A small pneumatic tyre with inner tube needs a rim that comes apart, because its stiff beads won't stretch over a flange. The beads seat on 100 mm diameter, between flanges 55 mm apart. The hub has a 26 mm pilot, 7 mm long, and six M6 threads on a 48 mm circle in a 62 mm flange. The tube's valve leaves sideways about 40 mm from the axle, with a cap 8.4 mm across. At 1.2 bar the tube forces the two sides of the rim apart with roughly 2.5 kN, and a jolt adds 480 N of wheel load. Each rover has four wheels. Counting both sides of each rim, 160 pieces are needed a year, for wet roads.

I split the rim in its middle plane, so both halves are the same part and one spinning former makes all 160 a year. A pressing tool would be slow to repay at that number. 5052-H32 spins well and resists road water, and powder coat covers it.

The 3 mm sheet runs from a flat centre out to the 100 mm bead seat and turns up into the flange. Inside bend radii are 6 mm, which the sheet takes without cracking. Each half puts its flange's inner face 27.5 mm from the split, half of the 55.

The 26.2 mm centre hole fits the pilot, which is long enough to centre both halves. Six 6.6 mm holes take screws through the pair into the hub. They share the tube's force at about 420 N each. A 12 mm hole, 41 mm from the axle, lets the valve and its cap through.

The model, in FreeCAD:

```python
"""Rim half. Security screws, which no ordinary key undoes, hold the two halves together on the hub; a wheel comes off whole, by its axle nut."""

import math
import FreeCAD as App
import Part
from FreeCAD import Vector

DOWN = Vector(0, 0, -1)
CLEAR = {3: 3.4, 4: 4.5, 5: 5.5, 6: 6.6, 8: 9.0}
BEAD_D, RIM_W, RIM_D, RIM_T, DISH_D = 100, 55, 132, 3, 84
WHEEL_PCD, WHEEL_SCREWS, PILOT_D, VALVE_R, VALVE_HOLE = 48, 6, 26, 41, 12


def circle_of(diameter, count, start=0):
    turns = [math.radians(start + 360 * k / count) for k in range(count)]
    return [(diameter / 2 * math.cos(a), diameter / 2 * math.sin(a)) for a in turns]


def outline(corners):
    """A face in the XZ plane with corners (u, v) or (u, v, radius)."""
    points = [Vector(c[0], 0, c[1]) for c in corners]
    ends, arcs = [], []
    for k, (corner, point) in enumerate(zip(corners, points)):
        if len(corner) == 2:
            ends.append((point, point))
            arcs.append(None)
            continue
        radius = corner[2]
        back = (points[k - 1] - point).normalize()
        ahead = (points[(k + 1) % len(points)] - point).normalize()
        half = back.getAngle(ahead) / 2
        reach = radius / math.tan(half)
        start, end = point + back * reach, point + ahead * reach
        middle = point + (back + ahead).normalize() * (radius / math.sin(half) - radius)
        ends.append((start, end))
        arcs.append(Part.Arc(start, middle, end).toShape())
    edges = []
    for k, arc in enumerate(arcs):
        if arc:
            edges.append(arc)
        edges.append(Part.LineSegment(ends[k][1], ends[(k + 1) % len(ends)][0]).toShape())
    return Part.Face(Part.Wire(edges))


def bent_corners(line, thickness, radius):
    """The two faces of a sheet whose middle follows the line, as lists of corners."""
    points = [Vector(u, v, 0) for u, v in line]
    ways = [(b - a).normalize() for a, b in zip(points, points[1:])]
    faces = {1: [], -1: []}
    for point, before, after in zip(points, ways[:1] + ways, ways + ways[-1:]):
        mitre = Vector(-before.y - after.y, before.x + after.x, 0) * (1 / (1 + before.dot(after)))
        turn = before.cross(after).z
        for side, corners in faces.items():
            corner = point + mitre * (side * thickness / 2)
            corners.append((corner.x, corner.y) + ((radius + thickness * (turn * side < 0),) if abs(turn) > 1e-9 else ()))
    return faces[1], faces[-1]


def bent(line, thickness, radius):
    """The section of a bent sheet."""
    left, right = bent_corners(line, thickness, radius)
    return outline(left + right[::-1])


WHEEL_SCREW_POINTS = circle_of(WHEEL_PCD, WHEEL_SCREWS, 30)
RIM_LINE = [(PILOT_D / 2 + 0.1, RIM_T / 2), (DISH_D / 2, RIM_T / 2), ((BEAD_D - RIM_T) / 2, 14), ((BEAD_D - RIM_T) / 2, (RIM_W + RIM_T) / 2),
            (RIM_D / 2 - 4, (RIM_W + RIM_T) / 2), (RIM_D / 2, RIM_W / 2 + 6)]
RIM_BEND = 2 * RIM_T
RIM_HOLES = [(Vector(x, y, RIM_T), CLEAR[6], RIM_T) for x, y in WHEEL_SCREW_POINTS]
RIM_HOLES += [(Vector(VALVE_R, 0, RIM_W / 2), VALVE_HOLE, RIM_W / 2)]

rim = bent(RIM_LINE, RIM_T, RIM_BEND).revolve(Vector(0, 0, 0), Vector(0, 0, 1), 360)
for at, d, depth in RIM_HOLES:
    rim = rim.cut(Part.makeCylinder(d / 2, depth, at, DOWN))

result = rim.removeSplitter()
Part.show(result)
```
